A tool post on a field carrier is clamped to a 30 mm square cross tube, and this is the removable top of that clamp. From the tube's axis, the lower jaw is 40 mm wide, runs from 31 mm in front to 29 behind and ends 14 mm up, 1 mm below the tube's top; a hand knob's M8 stud enters it 23 mm in front and pulls with about 3 kN, and two M6 screws enter it 22 mm behind, 11 mm to each side. The post's collar rises directly in front of the jaw, so nothing may reach farther forward than 31 mm, and 40 caps a year go out into rain and mud.

Held by two screws at its heel and drawn down by the knob in front, the cap works as a beam over the tube. Taking the tube's push at its middle, the knob bends it with 3,000 x 23 mm = 69 N m. A 12 mm plate, 40 wide, has a modulus of 960 mm³ and sees 72 MPa. An 8 mm plate would see about 160 MPa and bend 3.4 times as much. It would pass on the same pull, but with S235 yielding at 235 MPa it would have a margin of only 1.45 for a harder turn of the knob, against 3.3 at 12 mm.

It stays flat, because the jaw already stands 1 mm below the tube's top and leaves the cap room to pull down. So it is simply laser-cut from S235 and drilled: one 9 mm hole and two of 6.6 mm. At 59 mm long, its front edge stays 0.5 mm behind the post's side of the jaw. The corners are rounded to 3 mm for the hand. Against the rain and mud it is zinc-plated.

The part in FreeCAD (millimetres):

```python
"""Post cap. Two screws hold its heel, and the knob draws it down on the tube.

The origin is on the cap's underside, 15 mm above the tube's axis; -y is the front.
"""

import FreeCAD as App
import Part
from FreeCAD import Vector

LUG_T = 12
TUBE = 30
CLEAR = {3: 3.4, 4: 4.5, 5: 5.5, 6: 6.6, 8: 9, 10: 11}  # clearance holes, ISO 273
COLLAR_W = 40
JAW_BAR = (60, 45)
JAW_FRONT = 16
JAW_GAP = TUBE + 0.2
CAP_SCREW_X = 11
JAW_FACE = -JAW_GAP / 2 - JAW_FRONT
KNOB_AT, CAP_SCREWS = (0, JAW_FACE + JAW_FRONT / 2), [(s * CAP_SCREW_X, (JAW_GAP / 2 + JAW_FACE + JAW_BAR[0]) / 2) for s in (-1, 1)]

cap = Part.makeBox(COLLAR_W, JAW_BAR[0] - 1, LUG_T, Vector(-COLLAR_W / 2, JAW_FACE + 0.5, 0))
cap = cap.makeFillet(3, [e for e in cap.Edges if e.BoundBox.ZLength > LUG_T / 2])
for spots, size in (([KNOB_AT], 8), (CAP_SCREWS, 6)):
    for x, y in spots:
        cap = cap.cut(Part.makeCylinder(CLEAR[size] / 2, LUG_T + 2, Vector(x, y, -1)))

result = cap
Part.show(result)
```
